Hinged hand of a robot wrist, tilting ±120°. Datum: where tilt axis (y) and tool axis (x) cross.

- Tilt reducer: body 136 mm, flange seat at y = 92, twelve M6 on 150 mm.
- Opposite bearing: 80 x 100 x 10, from y = -56 to -66.
- Shaft cartridge at x = 100: pilot 56 mm, seat at y = -50, head 80 mm across out to y = -68, six M5 on 67 mm.
- Three gears, 54 mm over tips, at x = 0, 50, 100, from y = -72 to -84, under a cover at y = -98.
- Mitre gears, 54 mm across, on the cartridge's and the tool's axes.
- Tool reducer: body 114 mm, flange seat at x = 160, twelve M6 on 128 mm.
- Between the cheeks: a fixed hub from y = -50 to 62, of 56 mm radius (50 beyond y = -38, 63 beyond y = 51), with a neck of 49 mm radius.
- Load: 490 N at x = 300; 450 N m peak tilt torque.
- Grease-tight, light; 300 a year.

The piece is a fork, a gearbox and a reducer seat at once, at the far end of an arm where weight costs most. One A356 sand casting, with a core in the fork, joins them without seams that could leak. It is milled from three sides: both cheeks and the nose.

The hollow cheek houses the gears and the thin bearing. With the tilt axis upright, the load's 147 N m over the 150 mm between supports puts about 1 kN on that bearing.

Folding sets the inner shape. Round the mitre gears the wall is a dome of 34.5 mm radius. At 120° the neck passes it at 100 x sin 60° - 49 - 34.5 = 3 mm. The boss round the cartridge has 46 mm radius: 5.8 mm of wall, and 4 mm to the hub.

A web ties the other cheek to the nose. Threaded ports let grease in and out.

The model, in CadQuery:

```python
"""Tilt housing."""

import math
import cadquery as cq

PITCH = {5: 0.8, 6: 1}
G14 = 13.16  # ISO 228 G1/4
TIGHT = 0.01
MILLED = 0.1  # more play in the seats of bought units that are too large for the boring head
LEAD_IN = 0.8
DRAFT = 1.5  # the patternmaker's fillets in the castings' inside corners are left off

R5_FLANGE, R5_BODY, R5_SCREW_PCD = 164, 136, 150
R6_FLANGE, R6_BODY, R6_SCREW_PCD = 142, 114, 128
R5_SEAT_Y = 92
R6_SEAT_X = 160
CARTRIDGE_Y, GEAR_SPAN = 50, 100
CARTRIDGE_BOSS_R = 46
MITRE_DOME_R = 34.5
CHEEK_IN = 54
CHEEK_OUT = 98
CHEEK_FLOOR = 68
TILT_BEARING = (80, 100, 10)
WRIST_COVER_R = (64, 53)


def polar(radius, degrees):
    return radius * math.cos(math.radians(degrees)), radius * math.sin(math.radians(degrees))


def circle_of(pcd, count):
    return [polar(pcd / 2, 180 / count + 360 * k / count) for k in range(count)]


CARTRIDGE_SCREWS = circle_of(67, 6)
WRIST_COVER_SCREWS = [
    *(polar(58, a) for a in (90, 150, 210, 270)),
    (52, 52),
    (52, -52),
    *((GEAR_SPAN + x, y) for x, y in (polar(47, a) for a in (-75, 0, 75))),
]
WRIST_DOWELS = [(26, 55.5), (26, -55.5)]

# Planes for half sections (r, distance along the axis)
ABOUT_X = cq.Plane(origin=(0, 0, 0), xDir=(0, 0, -1), normal=(0, -1, 0))
TILT_AXIS = cq.Plane(origin=(0, 0, 0), xDir=(-1, 0, 0), normal=(0, 0, -1))
CARTRIDGE_AXIS = cq.Plane(origin=(GEAR_SPAN, 0, 0), xDir=(-1, 0, 0), normal=(0, 0, -1))


def outline(points):
    """A face through corners (x, y), or (x, y, radius) where one is rounded."""
    corners = [point[:2] for point in points]
    sketch = cq.Sketch().polygon(corners + corners[:1])
    for point in points:
        if len(point) == 3:
            x, y, radius = point
            corner = cq.selectors.NearestToPointSelector((x, y, 0))
            sketch = sketch.reset().vertices(corner).fillet(radius)
    return sketch.reset()


def spun(points, plane):
    """A half section revolved about the plane's y."""
    return cq.Workplane(plane).placeSketch(outline(points)).revolve(360, (0, 0, 0), (0, 1, 0))


def gear_train(first, second, depth):
    """A block round both gears, from the outside of the cheek inwards."""
    lean = math.degrees(math.acos((first - second) / GEAR_SPAN))
    (x0, y0), (x1, y1) = polar(first, lean), polar(second, lean)
    return (
        cq.Workplane("XZ", origin=(0, -CHEEK_OUT, 0))
        .moveTo(x0, y0)
        .threePointArc((-first, 0), (x0, -y0))
        .lineTo(GEAR_SPAN + x1, -y1)
        .threePointArc((GEAR_SPAN + second, 0), (GEAR_SPAN + x1, y1))
        .close()
        .extrude(-depth)
    )


def tap(body, mouth, points, d, depth):
    """Tapped holes, with the drill two pitches deeper than the thread."""
    core = round(d - PITCH[d], 1)
    return body.copyWorkplane(mouth).pushPoints(points).cboreHole(core, d, depth, depth + 2 * PITCH[d])


def ream(body, mouth, points, d, depth):
    """Reamed holes, with the drill 1 deeper than the reamer."""
    return body.copyWorkplane(mouth).pushPoints(points).cboreHole(d - 0.2, d, depth, depth + 1)


# Skin
nose = spun(
    [(0, 96), (30, 96), (R6_FLANGE / 2, 136, 10), (R6_FLANGE / 2, R6_SEAT_X), (0, R6_SEAT_X)],
    ABOUT_X,
)
dome = spun(
    [
        (0, -60),
        (CARTRIDGE_BOSS_R, -60),
        (CARTRIDGE_BOSS_R, -41, 4),
        (MITRE_DOME_R, -27, 6),
        (MITRE_DOME_R, 36, 14),
        (0, 36),
    ],
    CARTRIDGE_AXIS,
)
cheek = gear_train(*WRIST_COVER_R, CHEEK_OUT - CHEEK_IN)
side = spun(
    [(0, 66), (R5_FLANGE / 2 + 1, 66, 4), (R5_FLANGE / 2 + 1, R5_SEAT_Y), (0, R5_SEAT_Y)],
    TILT_AXIS,
)
web = (
    cq.Workplane("XY")
    .placeSketch(
        outline([(60, 67), (74, 62, 6), (98, 26), (150, 26), (150, 62, 10), (96, 90, 20), (60, 90)])
    )
    .extrude(28, taper=DRAFT)
    .mirror("XY", union=True)
)
skin = nose.union(dome).union(cheek).union(side).union(web)

# Room for the gears, with the seats of the reducers, the bearing and the cartridge
gear_room = gear_train(WRIST_COVER_R[0] - 12, WRIST_COVER_R[1] - 11.5, CHEEK_OUT - CHEEK_FLOOR)

r6_pilot = (R6_BODY + MILLED) / 2
nose_room = spun(
    [
        (0, 108),
        (27, 108),
        (38, 130),
        (38, 141),
        (r6_pilot, 141),
        (r6_pilot, R6_SEAT_X - LEAD_IN),
        (r6_pilot + LEAD_IN, R6_SEAT_X),
        (0, R6_SEAT_X),
    ],
    ABOUT_X,
)

r5_pilot = (R5_BODY + MILLED) / 2
side_room = spun(
    [
        (0, 64),
        (r5_pilot, 64),
        (r5_pilot, R5_SEAT_Y - LEAD_IN),
        (r5_pilot + LEAD_IN, R5_SEAT_Y),
        (0, R5_SEAT_Y),
    ],
    TILT_AXIS,
)

bearing = TILT_BEARING[1] / 2 - TIGHT
bearing_seat = spun(
    [
        (0, -CHEEK_FLOOR),
        (bearing + LEAD_IN, -CHEEK_FLOOR),
        (bearing, LEAD_IN - CHEEK_FLOOR),
        (bearing, -CHEEK_IN - 2),
        (47, -CHEEK_IN - 2),
        (47, 2 - CHEEK_IN),
        (0, 2 - CHEEK_IN),
    ],
    TILT_AXIS,
)

cartridge_room = spun(
    [
        (0, -CHEEK_FLOOR),
        (40.2, -CHEEK_FLOOR),
        (40.2, -CARTRIDGE_Y),
        (28 + LEAD_IN, -CARTRIDGE_Y),
        (28, LEAD_IN - CARTRIDGE_Y),
        (28, -35),
        (29, -35),
        (29, 29, 10),
        (0, 29),
    ],
    CARTRIDGE_AXIS,
)

# room for the idler's hub
idler_room = cq.Workplane("XZ", origin=(GEAR_SPAN / 2, -66, 0)).circle(20).extrude(4)

casting = (
    skin.cut(gear_room)
    .cut(nose_room)
    .cut(side_room)
    .cut(bearing_seat)
    .cut(cartridge_room)
    .cut(idler_room)
)

# Screws and dowels
r5_seat = cq.Workplane("ZX", origin=(0, R5_SEAT_Y, 0))
r6_seat = cq.Workplane("YZ", origin=(R6_SEAT_X, 0, 0))
cartridge_seat = cq.Workplane("XZ", origin=(GEAR_SPAN, -CARTRIDGE_Y, 0))
wrist_side = cq.Workplane("XZ", origin=(0, -CHEEK_OUT, 0))

casting = tap(casting, r5_seat, circle_of(R5_SCREW_PCD, 12), 6, 16)
casting = tap(casting, cartridge_seat, CARTRIDGE_SCREWS, 5, 10)
casting = tap(casting, wrist_side, WRIST_COVER_SCREWS, 5, 13)
casting = ream(casting, wrist_side, WRIST_DOWELS, 5, 8)
casting = tap(casting, r6_seat, circle_of(R6_SCREW_PCD, 12), 6, 16)

# Grease ports
for z in (-1, 1):
    port = cq.Workplane(cq.Plane(origin=(114, 0, z * 49), xDir=(0, 1, 0), normal=(-1, 0, z)))
    casting = casting.copyWorkplane(port).pushPoints([(0, 0)]).hole(G14, 24)

# One on each side of a joint: a two-pin gauge enters both at the joint's zero, where the resolver's count is set.
for point in ((0, 80, R5_FLANGE / 2 + 1), (150, 0, R6_FLANGE / 2)):
    casting = ream(casting, cq.Workplane("XY", origin=point), [(0, 0)], 6, 5)

result = casting
```
